- Holds the outer rings of a motor's front bearing pair in their housing. Datum: the front face of the pair; distances run forward.
- Outer ring: 16 mm outside, 13.4 mm inside. The inner ring, 10.6 mm across, and a 10 mm spacer ahead of it turn at 1500 rpm.
- Housing recess: 30.2 mm in diameter, from 0.3 mm behind the datum to 2 mm ahead. Its floor has four M2 threads on a 23.5 mm circle.
- A 35 mm gear part turns 2.5 mm ahead of the datum.
- Clamping force: 800 N in total, all of it on the bearing. Launch can push back with 130 N.
- Vacuum, -40 to 80 °C; 20 a year.

With only 2.5 mm before a turning part, a plate with ordinary screw heads will not go in: an M2 socket head is 2 mm high by itself. The clamp is therefore a flat ring, 2 mm thick, with four countersinks of 4.5 mm that take the heads flush. It ends level with the recess and 0.5 mm short of the gear part.

The 14 mm bore presses on the outer ring from 14 to 16 mm and stays 2 mm clear of the turning spacer. Outside, 30 mm drops into the recess with 0.2 mm of play. The ring stands 0.3 mm off the recess floor, so each screw's 200 N goes to the bearing. This also makes it bend a little, so the screws are tightened crosswise.

Stainless 420 is turned and drilled, then ground on both faces so that it presses evenly.

The model, in FreeCAD:

```python
"""Motor bearing clamp. z = 0 is its front face, 2 mm ahead of the datum; z runs rearward, to the bearing."""

import FreeCAD as App
import Part
from FreeCAD import Vector
from math import cos, radians, sin

CLEAR = {2: 2.4, 2.5: 2.7, 3: 3.4, 4: 4.5}
COUNTERSINK = 4.5  # for ISO 10642 M2
LIP_D = 14
MOTOR_CLAMP_D, MOTOR_CLAMP_T, MOTOR_CLAMP_PCD, MOTOR_CLAMP_SCREWS = 30, 2, 23.5, (45, 135, 225, 315)


def polar(radius, angle):
    return radius * cos(radians(angle)), radius * sin(radians(angle))


def ring(pcd, angles, z=0):
    """Points on a pitch circle."""
    return [Vector(*polar(pcd / 2, angle), z) for angle in angles]


def drilled(d, depth, point):
    """A hole from the point, along +z."""
    return Part.makeCylinder(d / 2, depth, point)


def countersunk(d, point):
    """A 90 degree cone of that diameter at the point, along +z."""
    return Part.makeCone(d / 2, 0, d / 2, point)


part = Part.makeCylinder(MOTOR_CLAMP_D / 2, MOTOR_CLAMP_T)
part = part.cut(Part.makeCylinder(LIP_D / 2, MOTOR_CLAMP_T))
for point in ring(MOTOR_CLAMP_PCD, MOTOR_CLAMP_SCREWS):
    part = part.cut(drilled(CLEAR[2], MOTOR_CLAMP_T, point))
    part = part.cut(countersunk(COUNTERSINK, point))

result = part
Part.show(result)
```
